Hand tweezers for silicon wafers are built on two identical legs, joined at the back, each with a screwed-on jaw. They spring open when released. Measure x back from the tool's front edge and depth outward from the leg's inner face.

- Ends at x = 150; joined permanently to its twin over the last 15 mm.
- Inner faces, extended to x = 5, stand 11.35 mm apart at rest and 3.3 mm when closed.
- The jaw's seat runs from x = 15 to 51. Its floor is 1.1 mm deep at the front and 2.0 mm at the back, 4.4 mm wide at x = 17 and 5.9 mm at x = 51.
- M2.5 screws enter from outside at x = 20.5 and 46.5.
- Gloved fingers press between x = 60 and 97; 6 N at most closes the tool.
- No lasting bend from 15 N at x = 78 with 4.4 N back at x = 7.
- Non-magnetic; meets water and isopropanol.
- 6,000 a year.

The leg must be soft enough to close under 6 N, yet stiff where the fingers press. I blank it from 2 mm 316L strip, which is non-magnetic and welds well, and mill the thickness. The grip stays 2 mm thick; a zone from x = 116 to about 130 is thinned to 0.8 mm and does most of the bending.

At its rear end the 15 N pinch leaves 15 x 52 - 4.4 x 123 = 240 N mm on 9.3 x 0.8 mm, about 240 MPa. Annealed strip would take a set, so I ask for cold-rolled strip with a yield of 800 MPa. Radii of 20 mm blend the spring's ends.

The heel's inner face is cut at 2.5 degrees, giving 2 x 130 x tan 2.5° = 11.35 mm at x = 5 without bending hard strip. The front tapers to 1.1 mm to bear along the seat's floor, with two tapped holes. Crosswise V grooves, 0.3 mm deep, give gloves a hold.

CAD program (build123d, mm):

```python
"""Leg."""

from math import radians, tan
from build123d import *

LENGTH, TIP_X = 150, 15
GRIP_T, SPRING_T, HEEL_T = 2, 0.8, 1
LEG_PLAN = [(TIP_X, 2, 1.9), (52, 2.8, 300), (81, 4.7, 200), (110, 4.2, 400), (LENGTH, 5.1, 4.9)]  # x, half width, radius
TIP_T = 1.1  # inside the jaw's seat the tang tapers to this
RAMP_X, SPRING_X, BLEND_R = 108, 116, 20
HEEL_X, SPLAY = 135, 2.5  # the heel's welding face is cut at the splay in place of a bend
EDGE_CHAMFER = 0.4
GROOVE_X, GROOVE_PITCH, GROOVE_COUNT, GROOVE_DEPTH = 60, 1, 38, 0.3
THREAD_D = 2.5
SCREW_X = (20.5, 46.5)
STEM_END = 51
SLOPE = tan(radians(SPLAY))
HEEL_RISE = (LENGTH - HEEL_X) * SLOPE
SPRING_END = HEEL_X - (HEEL_T - SPRING_T) / SLOPE
REACH = 40  # extent of the cutting bodies


def leg_plan():
    with BuildSketch() as plan:
        Polygon(*[(x, -y) for x, y, _ in LEG_PLAN], *[(x, y) for x, y, _ in LEG_PLAN[::-1]], align=None)
        for x, y, radius in LEG_PLAN:
            fillet([v for v in plan.vertices() if abs(v.X - x) + abs(abs(v.Y) - y) < 0.001], radius)
    return plan.sketch


def leg_side():
    """The leg seen edge on: its inner face, then heel, spring, ramp, grip and tang."""
    with BuildSketch(Plane.XZ) as side:
        Polygon((TIP_X, 0), (HEEL_X, 0), (LENGTH, HEEL_RISE), (LENGTH, HEEL_RISE + HEEL_T), (SPRING_END, SPRING_T),
                (SPRING_X, SPRING_T), (RAMP_X, GRIP_T), (STEM_END, GRIP_T), (TIP_X, TIP_T), align=None)
        fillet(side.vertices().filter_by_position(Axis.X, SPRING_X - 1, SPRING_END + 1), BLEND_R)
    return side.sketch


with BuildPart() as leg:
    extrude(leg_plan(), amount=GRIP_T)
    chamfer(leg.edges().group_by(Axis.Z)[-1], EDGE_CHAMFER)
    extrude(leg_side(), amount=REACH, both=True, mode=Mode.INTERSECT)
    with BuildSketch(Plane.XZ):  # V grooves
        with Locations([(GROOVE_X + i * GROOVE_PITCH, GRIP_T) for i in range(GROOVE_COUNT)]):
            RegularPolygon(GROOVE_DEPTH, 4)
    extrude(amount=REACH, both=True, mode=Mode.SUBTRACT)
    with Locations([(x, 0) for x in SCREW_X]):
        Hole(THREAD_D / 2)  # tapped M2.5

result = leg.part
```
